Lower floor of a spraying drone's frame; 300 a year. Positions in mm from the frame's middle, y to the tail.

- Pass a tank, 240×228 with 14 mm corner radii, at (0,-32), and a battery, 200×100 with 8 mm corner radii, at (0,161).
- Hold six arm clamps, 56 long, 62 wide: at (±194,0) along x, at (±188,±223.4) pointing outward, 60° off x. About each middle: M5 (±15,±25.5), 4 mm dowels (0,±25.5), M3 (-24.5,±25.5).
- Each clamp brings up to 180 N m, shared with a second floor 52 mm higher.
- M3: (±54,-280), (±22,-184), (0,343.5), (±14.3,368.3).
- M4: (±135,±85), (±135,±250), (±35,±104; y=-163,99,271), (±50,-362), (±20,-362), (±25,-203), (±115,135), (±115,187), (±74,-366), (±138.8,-278).
- M6: (±172,-112), (±172,53), (±103,-300).
- Wall tabs, 20×1.5, along y: x=±215, y=±65,±175.
- Cable grommet for a 25 mm hole: (84,-314).
- Ahead of y=-264, stay within (±101,-384) and (±166,-264).
- Pesticide, washing.

The part is a flat floor with many accurately placed holes, so I cut it by laser from 2 mm 6061-T6 and anodise it. No tool is needed, and a changed hole costs nothing.

The two floors share a clamp's moment as a couple: 180 N m / 52 mm = 3.5 kN in each. Under a corner clamp the plate is about 64 mm wide. Less two 5.5 mm bolt holes that is 106 mm², or 33 MPa.

The tank opening has 4 mm of play all round and the battery's 2 mm, both with rounded corners. Between them a strip of only 23 mm is left, so the row of M4 holes at y = 99 has to tie it to a stiffener.

The outline follows the clamps at the sides and narrows toward nose and tail, where little load runs. Screw holes have normal clearance. Dowel holes are only 0.2 mm over size, because they place the arms. Wall slots are 0.3 mm wider than the sheet, for adhesive.

The model, in build123d:

```python
"""Bottom plate. z = 0 is its underside, 27 mm below the frame's middle."""

import math
from build123d import *

SIDE_SEAT = 194  # to the middle of the seat
CORNER_OFFSET = 59  # the corner arms' lines cross the x axis off the middle
CORNER_ANGLE = 60
CORNER_SEAT = 258
HEADINGS = [0, CORNER_ANGLE, 180 - CORNER_ANGLE, 180, 180 + CORNER_ANGLE, 360 - CORNER_ANGLE]
CLEAR = {3: 3.4, 4: 4.5, 5: 5.5, 6: 6.6}  # ISO 273 clearance holes
SHEET = 2
GAP = 50  # between the two plates
PLATE_NOSE = [(94, -376), (154, -262)]
PLATE_SIDE = 221
PLATE_WAIST = 200
PLATE_TAIL = [(150, 284), (50, 284), (26, 386)]
TANK_PLAY = 4
RAIL_X = 124
RAIL_SCREWS = (-250, -85, 85, 250)
RAIL_SCREW_LINE = 11
CROSS_RAILS = {"front": (-152, 180), "middle": (88, 0), "rear": (282, 180)}  # y of the back, turn
CROSS_RAIL_SCREWS = (-104, -35, 35, 104)
WALL_X = 215
WALL_Y = 120
WALL_TAB = 20
WALL_TAB_AT = 55
WALL_SHEET = 1.5
PILLARS = [(-50, -362), (50, -362)]
FRONT_RISERS = [(-84, -314), (84, -314)]
RISER_HOLE = 25
SEAT_LENGTH = 56
SEAT_WIDTH = 62
SEAT_BOLTS = [(x, y) for x in (-15, 15) for y in (-25.5, 25.5)]
SEAT_DOWELS = [(0, -25.5), (0, 25.5)]
SEAT_SCREWS = [(-24.5, -25.5), (-24.5, 25.5)]  # they hold the arm clamps on this plate until the frame is closed
DOWEL = 4
FLANGE_THICK = 10
FLANGE_CIRCLE = 33
FLANGE_SCREWS = [(FLANGE_CIRCLE / 2 * math.cos(math.radians(a)), FLANGE_CIRCLE / 2 * math.sin(math.radians(a))) for a in (180, 60, -60)]
TANK_Y = -32
TANK_LENGTH = 228  # for 30 litres and the air above them
TANK_EDGE = 14
TANK_LOWER = 120
TANK_MOUNTS = [(x, y) for x in (-172, 172) for y in (-80, 85)]
CANOPY_PLAN = [(103, -386), (212, -185), (212, -149)]  # at its lower edge
LUG_HOLE = 20
BRACKET_SCREWS = [(-20, -362), (20, -362)]
ANTENNAS = [(-103, -300), (103, -300)]
METER_POSTS = [(-25, -203), (25, -203)]
BATTERY = (200, 100, 290)  # width, depth, height
BATTERY_Y = 161
BATTERY_PLAY = 2
TRAY_SCREWS = [(x, BATTERY_Y + y) for x in (-115, 115) for y in (-26, 26)]
BOARD_Y = -232
BOARD_HOLES = [(-54, -48), (54, -48), (-22, 48), (22, 48)]
MAST_AT = (0, 360)
CUT = Mode.SUBTRACT


def polar(radius, angle, centre=(0, 0)):
    return centre[0] + radius * math.cos(math.radians(angle)), centre[1] + radius * math.sin(math.radians(angle))


def both_sides(half):
    return [*half, *((-x, y) for x, y in reversed(half))]


def outline(points, plane=Plane.XY, radius=0):
    with BuildSketch(plane) as sketch:
        Polygon(*points, align=None)
        if radius:
            fillet(sketch.vertices(), radius)
    return sketch.sketch


def span(size, middle=0):
    return middle - size / 2, middle + size / 2


def circles(d, places):
    with Locations(*places):
        Circle(d / 2, mode=CUT)


def seat_place(k):
    """The middle of arm k's seat, with x along the arm in plan."""
    if k % 3 == 0:
        return Rot(0, 0, HEADINGS[k]) * Pos(SIDE_SEAT, 0)
    return Pos(math.copysign(CORNER_OFFSET, polar(1, HEADINGS[k])[0]), 0) * Rot(0, 0, HEADINGS[k]) * Pos(CORNER_SEAT, 0)


def at(place, x=0, y=0, z=0):
    return tuple((place * Pos(x, y, z)).position)


def lug_places():
    """On the outside of the canopy's lower edge, with x pointing outward."""
    (x0, y0), (x1, y1) = CANOPY_PLAN[:2]
    slant = math.degrees(math.atan2(y1 - y0, x1 - x0))
    x, y = polar(112, slant, (x0, y0))
    return [Pos(side * 74, y0) * Rot(0, 0, -90) for side in (-1, 1)] + [Pos(x, y) * Rot(0, 0, slant - 90), Pos(-x, y) * Rot(0, 0, 270 - slant)]


FLIP = Rot(180, 0, 0)
CROSS_RAIL_PLACES = {name: Pos(0, y) * Rot(0, 0, angle) for name, (y, angle) in CROSS_RAILS.items()}
RAIL_HOLES = [(side * (RAIL_X + RAIL_SCREW_LINE), y) for side in (-1, 1) for y in RAIL_SCREWS] + [at(place, x, RAIL_SCREW_LINE)[:2] for place in CROSS_RAIL_PLACES.values() for x in CROSS_RAIL_SCREWS]
MAST = Pos(*MAST_AT, FLANGE_THICK - GAP / 2) * Rot(0, 0, 90)
MAST_FOOT = MAST * Pos(0, 0, -FLANGE_THICK) * FLIP
WALL_PLACES = [(x, y) for x in (-WALL_X, WALL_X) for y in (-WALL_Y, WALL_Y)]


def plate_sketch():
    """What the two frame plates share: outline, openings for tank and battery, and the holes that go through both."""
    front = [at(seat_place(5), SEAT_LENGTH / 2 - 1.5, y)[:2] for y in span(SEAT_WIDTH + 2)]
    half = [*PLATE_NOSE, *front, (PLATE_SIDE, -PLATE_WAIST), (PLATE_SIDE, PLATE_WAIST), *((x, -y) for x, y in front[::-1]), *PLATE_TAIL]
    with BuildSketch() as plate:
        add(outline(both_sides(half), radius=4))
        with Locations((0, TANK_Y)):
            RectangleRounded(2 * (TANK_LOWER + TANK_PLAY), TANK_LENGTH + 2 * TANK_PLAY, TANK_EDGE, mode=CUT)
        with Locations((0, BATTERY_Y)):
            RectangleRounded(BATTERY[0] + 2 * BATTERY_PLAY, BATTERY[1] + 2 * BATTERY_PLAY, 10, mode=CUT)
        with Locations(*((x, y + tab) for x, y in WALL_PLACES for tab in (-WALL_TAB_AT, WALL_TAB_AT))):
            Rectangle(WALL_SHEET + 0.3, WALL_TAB + 0.2, mode=CUT)
        circles(CLEAR[5], [at(seat_place(k), x, y)[:2] for k in range(6) for x, y in SEAT_BOLTS])
        circles(CLEAR[4], RAIL_HOLES + PILLARS)
        circles(CLEAR[6], [(x, TANK_Y + y) for x, y in TANK_MOUNTS])
    return plate.sketch


with BuildPart() as plate:
    with BuildSketch():
        add(plate_sketch())
        circles(RISER_HOLE, FRONT_RISERS[1:])
        circles(CLEAR[6], ANTENNAS)
        circles(CLEAR[4], TRAY_SCREWS + BRACKET_SCREWS + METER_POSTS + [at(lug, -LUG_HOLE)[:2] for lug in lug_places()])
        circles(CLEAR[3], [(x, BOARD_Y + y) for x, y in BOARD_HOLES] + [at(MAST_FOOT, x, y)[:2] for x, y in FLANGE_SCREWS])
        for d, places in ((CLEAR[3], SEAT_SCREWS), (DOWEL + 0.2, SEAT_DOWELS)):
            circles(d, [at(seat_place(k), x, y)[:2] for k in range(6) for x, y in places])
    extrude(amount=SHEET)

result = plate.part
```
